The foot of a floor-mounted robot, 1,500 a year, carries the turning joint and bears 25 kN m of tilt under emergency braking, amid dust and splashes. From the floor and the turning axis (x forward, y left, mm), the reducer's 370 carrier seats at height 225 on sixteen M16 on a 300 circle, round a 90 cable pipe with four M6 on 118; an 8 mm pin at (150, 0) clocks the carrier, and its grease comes down at radius 80, 112.5° from x towards y; the floor plate offers M20 at (±260, ±178) and (±203, ±235), and two 12 mm pins at (228, −203) and (−228, 203). A connector box seals on an upright face at x = −306 round a 176 × 96 cable opening at height 104, with M6 at (±105, ±58), (±35, ±58), (±105, 0) and (−105, 29) from its centre; inside the opening, the cables' 160 × 80 entry frame takes M6 at (±70, ±26) about height 100, on a face at x = −268; a 24 mm rod across x = −275, height 202, guides a 50 mm stop block through ±72; lifting plates take M12 on both sides at x = 242, 78, −170 and −242, height 21; a sighting plate takes two M6 at (−30 ± 12, −262), height 170.

The 25 kN m loads the worst floor bolt with only about 21 kN, so stiffness and cost decide, and grey iron cast in sand suits both. The body is a hollow cone with walls of about 18 mm, widening towards the bolts. Its roof is 43 mm thick under the reducer, and a recess 15 mm deep centres the carrier.

The foot stands on four machined pads, each holding two bolts, with the rest relieved by 6 mm; one large face would need more milling and could rock. A tunnel leads the cables in from behind, and a wall inside it takes their entry frame.

Two ribs 194 mm apart hold the rod and end the block's travel: 194 − 50 leaves ±72 mm. Drain holes through the ribs keep water from standing in the track. A hollow block on the right carries the sighting plate. Only joint faces, seats, the track with its ribs, and holes are machined.

The part in CadQuery (millimetres):

```python
"""Base."""

import math
import cadquery as cq

STOCK, DRAFT, LEAD_IN = 4, 2, 1  # machining stock, draft in degrees, chamfer at the mouth of a seat
DRILL_POINT = 140
JIG_POINT = 118
FIXTURE_HOLE = 6.6
PITCH = {6: 1, 12: 1.75, 16: 2}
TAP_DRILL = {6: 5, 12: 10.2, 16: 14}
CLEARANCE = {16: 17.5, 20: 24}
DOWEL = 8
DOWEL_HOLE = 11
J1_CARRIER = 370
FOOT_X, FOOT_Y, FOOT_RELIEF, FOOT_TOP = 300, 275, 6, 40
BASE_TOP, J1_CARRIER_Z, BASE_ROOF = 240, 225, 182
BOX_X = -306
BOX_Z = 104
TUNNEL_HALF, TUNNEL_TOP, BOX_PAD_Z = 126, 176, 32  # the cable tunnel, and the lower edge of the machined pad that the box seals on
PIPE_D = 90
OUTLET_ANGLE, OUTLET_Z, OUTLET_R = 112.5, 204, 76  # J1's grease leaves under the carrier, by a bore between two of its bolts
FORK_X = 160
STOPPER_X, STOPPER_Z, STOPPER_ROD, STOPPER_WIDE = -275, 202, 24, 44  # the J1 stopper's rod, and the width of its tongue
TRACK_Z, TRACK_HALF, RIB_OUT, RIB_TOP = 174, 97, 141, 226
RIB_DRAFT = 1.2
RIB_FOOT = RIB_OUT + 3 + (STOPPER_Z - FOOT_RELIEF) * math.tan(math.radians(RIB_DRAFT))
STOPPER_BORE = STOPPER_ROD + 0.25
BULKHEAD_X = -268
ENTRY_Z = 100


def polar(r, angle):
    return r * math.cos(math.radians(angle)), r * math.sin(math.radians(angle))


def ring(d, count, first=0):
    """Even places on a bolt circle."""
    return [polar(d / 2, first + 360 * k / count) for k in range(count)]


def corners(u, v):
    return [(u, v), (-u, v), (-u, -v), (u, -v)]


def face(origin, way):
    """A face at origin that looks along way; its u runs along x, or along y if it looks along x."""
    way = cq.Vector(way).normalized()
    u = cq.Vector(0, 1, 0) if abs(way.x) > 0.99 else cq.Vector(1, 0, 0)
    return cq.Plane(origin, u - way * u.dot(way), way)


J1_CARRIER_BOLTS = ring(300, 16, 11.25)
PIPE_SCREWS = ring(118, 4, 45)
ANCHORS = corners(260, 178) + corners(203, 235)
BOX_SCREWS = corners(105, 58) + corners(35, 58) + ring(210, 2)
ENTRY_SCREWS = corners(70, 26)
EARTH_AT = (-105, -29)  # the earth screw clamps lug, box wall and a steel spacer to the base's machined face; all are masked from the coat
PAD_SCREWS = [(-12, 0), (12, 0)]
FORK_BOLTS = [(-82, 0), (82, 0)]
REAR_FORK_BOLTS = [(-330, 0), (-402, 0)]
CENTRE = [(0, 0)]
CARRIER_DOWEL = [(150, 0)]

BASE_UNDER, BASE_RIM, BASE_SEAT = face((0, 0, 0), (0, 0, -1)), face((0, 0, BASE_TOP), (0, 0, 1)), face((0, 0, J1_CARRIER_Z), (0, 0, 1))
BASE_ANCHOR, BASE_REAR = face((0, 0, FOOT_TOP - 3), (0, 0, 1)), face((BOX_X, 0, BOX_Z), (-1, 0, 0))
BASE_BOLTS = face((0, 0, BASE_ROOF + 2), (0, 0, -1))
BULKHEAD = face((BULKHEAD_X, 0, ENTRY_Z), (-1, 0, 0))
RIBS = [face((STOPPER_X, side * (RIB_OUT + 2), STOPPER_Z), (0, side, 0)) for side in (-1, 1)]
BASE_MARK = face((-30, -262, 170), (0, 0, 1))
J1_OUTLET = face((*polar(237, OUTLET_ANGLE), OUTLET_Z), (*polar(1, OUTLET_ANGLE), 0))
TRACK_DRAINS = [face((STOPPER_X + 12, side * (RIB_OUT + STOCK), TRACK_Z + 2), (0, side, 0)) for side in (-1, 1)]  # through the ribs; their lowest edge is 4 below the track's floor
FORK_SLOPE = math.tan(math.radians(DRAFT))
FORK_FACES = [face((FORK_X, side * (FOOT_Y - 15 * FORK_SLOPE), FOOT_RELIEF + 15), (0, side, FORK_SLOPE)) for side in (-1, 1)]


def outline(work, points):
    """A closed wire on a workplane through (u, v) corners; a third figure rounds that corner."""
    for k, p in enumerate(points):
        here = start = end = cq.Vector(*p[:2])
        middle = None
        if len(p) > 2 and p[2]:
            back, on = ((cq.Vector(*points[i % len(points)][:2]) - here).normalized() for i in (k - 1, k + 1))
            half = math.acos(back.dot(on)) / 2
            run = p[2] / math.tan(half)
            start, end = here + back * run, here + on * run
            middle = here + (back + on).normalized() * (p[2] / math.sin(half) - p[2])
        work = work.lineTo(start.x, start.y) if k else work.moveTo(start.x, start.y)
        if middle is not None:
            work = work.threePointArc((middle.x, middle.y), (end.x, end.y))
    return work.close()


def spun(points):
    """A body of revolution about z from (radius, height) corners."""
    return outline(cq.Workplane("XZ"), points).revolve(360, (0, 0), (0, 1))


def prism(points, start, end):
    """Corners (y, z) drawn out along x."""
    return outline(cq.Workplane("YZ", origin=(start, 0, 0)), points).extrude(end - start)


def oblong(u0, u1, v0, v1, r=0):
    return [(u0, v0, r), (u1, v0, r), (u1, v1, r), (u0, v1, r)]


def clipped(u, v, corner, r=0):
    """A rectangle with its corners cut off."""
    quarter = [(u, v - corner), (u - corner, v)]
    half = quarter + [(-a, b) for a, b in quarter[::-1]]
    return [(a, b, r) for a, b in half + [(-a, -b) for a, b in half]]


def drafted(points, z, height, angle=DRAFT):
    """Corners (x, y) at z, drawn up by height with draft."""
    inset, moved = height * math.tan(math.radians(angle)), []
    for k, p in enumerate(points):
        here = cq.Vector(*p[:2])
        back, on = ((cq.Vector(*points[i % len(points)][:2]) - here).normalized() for i in (k - 1, k + 1))
        q = here + (back + on) * (inset / on.cross(back).z)
        moved.append((q.x, q.y, max(p[2] - inset, 1)))
    lower = outline(cq.Workplane("XY", origin=(0, 0, z)), points)
    return outline(lower.workplane(offset=height), moved).loft(ruled=True)


def bore_profile(d, depth, above=0.0, point=DRILL_POINT):
    return [(0, above), (d / 2, above), (d / 2, -depth), (0, -depth - d / 2 / math.tan(math.radians(point / 2)))]


def turned(plane, profile, spots):
    """The same round cutter at each of its places on a face."""
    solid = spun(profile).val()
    return cq.Workplane("XY").newObject([solid.moved(plane.location * cq.Location((u, v, 0), (0, 0, 1), 7)) for u, v in spots])


def facing(plane, d, spots=CENTRE, height=STOCK + 1):
    return turned(plane, [(0, 0), (d / 2, 0), (d / 2, height), (0, height)], spots)


def seat(plane, d, depth):
    r = d / 2
    return turned(plane, [(0, -depth), (r, -depth), (r, -LEAD_IN), (r + LEAD_IN + 0.5, 0.5), (0, 0.5)], CENTRE)


def drill(plane, d, depth, spots=CENTRE, point=DRILL_POINT):
    return turned(plane, bore_profile(d, depth, 2, point), spots)


def ream(plane, d, depth, spots):
    r = d / 2
    return turned(plane, [(0, 2), (r, 2), (r, -depth), (r - 0.15, -depth), *bore_profile(d - 0.3, depth + 1)[2:]], spots)


def tap(plane, d, depth, spots, drilled=0, point=DRILL_POINT):
    r, core = d / 2, TAP_DRILL[d]
    drilled = drilled or depth + 3 * PITCH[d]
    return turned(plane, [(0, 2), (r, 2), (r, -depth), (core / 2, -depth), *bore_profile(core, drilled, point=point)[2:]], spots)


def track(y, z, across):
    """A floor between two walls."""
    return (
        cq.Workplane("XY", origin=(STOPPER_X - 7, y, z))
        .rect(STOPPER_WIDE + 36, across)
        .extrude(RIB_TOP - z + 1)
        .edges("|Z")
        .fillet(10)
    )


def blend(body, *seams):
    """Rounds inside corners of a body; each seam is its middle and the radius."""
    for *middle, radius in seams:
        seam = min(body.edges().vals(), key=lambda e: (e.positionAt(0.5) - cq.Vector(*middle)).Length)
        body = body.newObject([seam]).fillet(radius)
    return body


def base_skin():
    skin = drafted(clipped(FOOT_X, FOOT_Y, 30, 12), FOOT_RELIEF, FOOT_TOP - FOOT_RELIEF).faces(">Z").edges().fillet(4)
    for x, y in corners(228, 203):
        skin = skin.union(spun([(0, -STOCK), (61, -STOCK), (62, FOOT_RELIEF), (0, FOOT_RELIEF)]).translate((x, y, 0)))
    skin = skin.union(spun([
        (0, 30), (269, 30), (268, FOOT_TOP + 4), (238, 180, 40), (236, BASE_TOP + STOCK),
        (178, BASE_TOP + STOCK), (176, J1_CARRIER_Z + STOCK), (0, J1_CARRIER_Z + STOCK),
    ]))
    tunnel = prism(
        [(-TUNNEL_HALF, FOOT_RELIEF), (TUNNEL_HALF, FOOT_RELIEF), (TUNNEL_HALF - 6, TUNNEL_TOP, 16), (6 - TUNNEL_HALF, TUNNEL_TOP, 16)],
        BOX_X - STOCK, -180,
    )
    below_pad = cq.Workplane("XY", origin=(BOX_X - 10, 0, 0)).box(12, 2 * FOOT_Y, BOX_PAD_Z, centered=(False, True, False))
    skin = skin.union(tunnel.cut(below_pad))
    block = drafted(oblong(-125, 35, -292, -150, 16), FOOT_RELIEF, 170 - FOOT_RELIEF).faces(">Z").edges().fillet(6)
    skin = skin.union(block)
    skin = blend(skin, (220, 153, 40, 4), (-239, 0, 176, 12), (-189, -190, 40, 4), (-47, -236, 170, 7))
    for side in (-1, 1):  # ribs that end the stopper's track
        across = sorted((side * (TRACK_HALF - 7), side * RIB_FOOT))
        skin = skin.union(drafted(oblong(BOX_X + 3, -170, *across, 10), FOOT_RELIEF, RIB_TOP - FOOT_RELIEF, RIB_DRAFT))
    return skin


def base_room():
    room = spun([
        (0, -50), (248, -50), (250, FOOT_RELIEF), (250, FOOT_TOP), (220, BASE_ROOF, 20),
        (PIPE_D / 2 - 5, BASE_ROOF, 20), (PIPE_D / 2 - 5, 230), (PIPE_D / 2 - 7, 280), (0, 280),
    ])
    room = room.union(prism(oblong(-88, 88, BOX_Z - 49, BOX_Z + 47, 14), BOX_X - 20, -200))
    room = room.union(outline(cq.Workplane("XZ", origin=(0, -180, 0)), oblong(-105, 15, 24, 150, 12)).extrude(90))
    bulkhead = prism(oblong(-90, 90, 40, 160), BULKHEAD_X, BULKHEAD_X + 17)
    entry = prism(oblong(-56, 56, ENTRY_Z - 28, ENTRY_Z + 28, 10), BOX_X, 0)
    return room.cut(bulkhead.cut(entry))


BASE_FIXTURE = [drill(face((0, 0, FOOT_TOP), (0, 0, 1)), FIXTURE_HOLE, 38, corners(146, 254) + [(x, side * y) for x, y in ((286, 138), (-288, 234)) for side in (-1, 1)])]
BASE_CUTS = [
    facing(BASE_UNDER, 140, corners(228, 203)),
    ream(BASE_UNDER, 12, 20, corners(228, 203)[::2]),  # for two locating pins in the floor plate
    track(0, TRACK_Z, 2 * TRACK_HALF),
    *[track(side * (RIB_OUT + 12), STOPPER_Z - 18, 24) for side in (-1, 1)],  # under the rod's circlips
    facing(BASE_RIM, 480),
    seat(BASE_RIM, J1_CARRIER, BASE_TOP - J1_CARRIER_Z),
    seat(BASE_SEAT, PIPE_D, 12),
    facing(BASE_BOLTS, 27, J1_CARRIER_BOLTS, 4),
    drill(BASE_SEAT, CLEARANCE[16], 44, J1_CARRIER_BOLTS),
    tap(BASE_SEAT, 6, 14, PIPE_SCREWS),
    ream(BASE_SEAT, DOWEL, DOWEL_HOLE, CARRIER_DOWEL),
    facing(BASE_ANCHOR, 44, ANCHORS, 8),
    drill(BASE_ANCHOR, CLEARANCE[20], 38, ANCHORS),
    drill(BASE_SEAT, 12, J1_CARRIER_Z - OUTLET_Z, [polar(OUTLET_R, OUTLET_ANGLE)]),
    cq.Workplane("XY", origin=(BOX_X - STOCK - 1, 0, BOX_PAD_Z - 2))
    .box(STOCK + 1, 2 * TUNNEL_HALF, TUNNEL_TOP + 3 - BOX_PAD_Z, centered=(False, True, False)),
]
BASE_HOLES = [
    tap(BASE_REAR, 6, 14, [*BOX_SCREWS, EARTH_AT]),
    tap(J1_OUTLET, 16, 20, CENTRE, 165, JIG_POINT),
    tap(BULKHEAD, 6, 10, ENTRY_SCREWS, 13),
    tap(BASE_MARK, 6, 13, PAD_SCREWS),
    *[drill(f, STOPPER_BORE, RIB_OUT - TRACK_HALF + 3) for f in RIBS],
    *[drill(f, 12, RIB_OUT - TRACK_HALF + 14, CENTRE, JIG_POINT) for f in TRACK_DRAINS],
    *[tap(f, 12, 24, FORK_BOLTS + REAR_FORK_BOLTS) for f in FORK_FACES],
]

base = base_skin().cut(base_room())
for cutter in BASE_FIXTURE + BASE_CUTS + BASE_HOLES:
    base = base.cut(cutter, clean=False)

result = base
```
